Four supports hold up the plastic cover on top of a pallet truck, so 1,200 are needed a year. Each stands between a steel frame and the cover's flat underside, 187 mm above it.

The frame is 4 mm thick with a 6.6 mm hole under each support, and can be reached from below. The cover is a 3 mm ABS shell, and no fastener may show on top of it. Cover and supports come off together as one unit.

A palm striking the stop button beside it can put 200 N on one support. There is 35 mm of free room round its axis. Indoor use.

No screw may show on the cover, so the top end is glued. I make the post of ABS like the cover, and one adhesive then suits both faces.

It is a 25 mm round rod, sawn to 187 mm. The diameter gives 490 mm² to glue, and 200 N on it is only 0.4 MPa. The lower end is drilled and tapped M6, 20 mm deep. A 20 mm screw through the 4 mm frame engages 16 mm, over two and a half diameters, which plastic needs. Around the thread 9.5 mm of wall remains.

The cover therefore leaves the truck with its posts on, after four screws from below.

CAD program (FreeCAD, mm):

```python
"""Cap post."""

import math
import FreeCAD as App
import Part
from FreeCAD import Vector

UPPER_Z = 1041
UPPER_T = 4
UPPER_TOP = UPPER_Z + UPPER_T
SHELL = 3
CAP_TOP = 1235
CAP_POST_D = 25
PITCH = {3: 0.5, 4: 0.7, 5: 0.8, 6: 1, 8: 1.25, 10: 1.5, 12: 1.75, 14: 1.5, 20: 2.5}


def tan(angle):
    return math.tan(math.radians(angle))


def tapped(shape, m, depth):
    """Blind threads: the tap drill goes three pitches deeper and ends in its point."""
    core, floor = round(m - PITCH[m] + 0.01, 1) / 2, depth + 3 * PITCH[m]
    thread = Part.makeCylinder(m / 2, depth)
    drill = Part.makeCylinder(core, floor - depth, Vector(0, 0, depth))
    point = Part.makeCone(core, 0, core / tan(59), Vector(0, 0, floor))
    return shape.cut(thread.multiFuse([drill, point]))


def make_cap_post():
    post = Part.makeCylinder(CAP_POST_D / 2, CAP_TOP - SHELL - UPPER_TOP)
    return tapped(post, 6, 20).removeSplitter()


result = make_cap_post()
Part.show(result)
```
